Two of these hold the shoe's cross beam to the side links of an exoskeleton, so we need 40 a year. They come out whenever the shoe is changed.

Work from the link's outer face as zero, inward positive. The link is 4.76 mm thick with a 5.5 mm hole. The M5 thread in the beam begins at 6.3 mm and ends at 16.8 mm; the drilled hole ends at 18.8 mm. Outside the link, the space is free for 20 mm.

The screw draws a bevelled foot into a vee and must pull with about 3 kN to take out all play. A helper should be able to start it with bare fingers, and finish it with a common key. Shoes are handled indoors, with some sweat.

Fingers cannot make 3 kN in an M5 thread: that takes about 0.2 × 0.005 × 3,000 = 3 N m. So the head has two drives, a 14 mm knurled rim to start it and a 4 mm hexagon socket, 4 mm deep, to tighten it.

It is turned from free-cutting steel bar, its socket broached, then blackened. The 15 mm stud engages 8.7 mm of thread and stops 1.8 mm short of the thread's end and 3.8 mm short of the hole's, so it cannot bottom before it clamps. A 3.9 mm relief behind the thread gives the threading tool room to run out. The relief is also the weakest place: 3,000 / 11.95 mm² = 251 MPa in tension, and twist comes on top, so the key should not go past 3 N m. Walking could work so short a screw loose, so its thread takes medium thread-locker, fresh at each change of shoe.

A 10 mm neck, 4 mm long, bears on the link and holds the knurl off it, where fingers can reach.

The part in FreeCAD (millimetres):

```python
"""Thumb screw. Fingers start it, and a key in its hexagon socket tightens it."""

import math

import FreeCAD as App
import Part
from FreeCAD import Vector

THUMB = dict(d=14, high=6, neck_d=10, neck=4, stud=15)
THUMB_KEY, KEY_PLAY = (4, 4, 5.5), 0.05  # a key tightens it to 3 N m: across flats, deep, drilled
RELIEF_D, RELIEF_W = 3.9, 1.6  # behind an M5 stud


def section(points):
    """A closed outline on XZ: the half section (r, z) of a round piece."""
    corners = [Vector(r, 0, z) for r, z in points]
    return Part.Face(Part.makePolygon(corners + corners[:1]))


def turned(points):
    return section(points).revolve(Vector(0, 0, 0), Vector(0, 0, 1), 360)


def hexagon(flats, z=0):
    r = flats / 2 / math.cos(math.pi / 6)
    corners = [Vector(r * math.cos(i * math.pi / 3), r * math.sin(i * math.pi / 3), z) for i in range(6)]
    return Part.Face(Part.makePolygon(corners + corners[:1]))


def knurled_screw(d, high, neck_d, neck, stud):
    """An M5 screw for the fingers; its neck bears at z = 0, the link's outer face, and its stud points inward, to negative z."""
    r, top = d / 2, neck + high
    return turned([(0, -stud), (1.9, -stud), (2.5, 0.6 - stud), (2.5, -RELIEF_W), (RELIEF_D / 2, -RELIEF_W), (RELIEF_D / 2, 0), (neck_d / 2, 0), (neck_d / 2, neck),
                   (r - 0.5, neck), (r, neck + 0.5), (r, top - 1.5), (r - 1.5, top), (0, top)])


flats, deep, drilled = THUMB_KEY
top = THUMB["neck"] + THUMB["high"]
screw = knurled_screw(**THUMB)
screw = screw.cut(Part.makeCylinder(flats / 2, drilled, Vector(0, 0, top - drilled)))
screw = screw.cut(hexagon(flats + KEY_PLAY, top - deep).extrude(Vector(0, 0, deep)))

result = screw.removeSplitter()
Part.show(result)
```
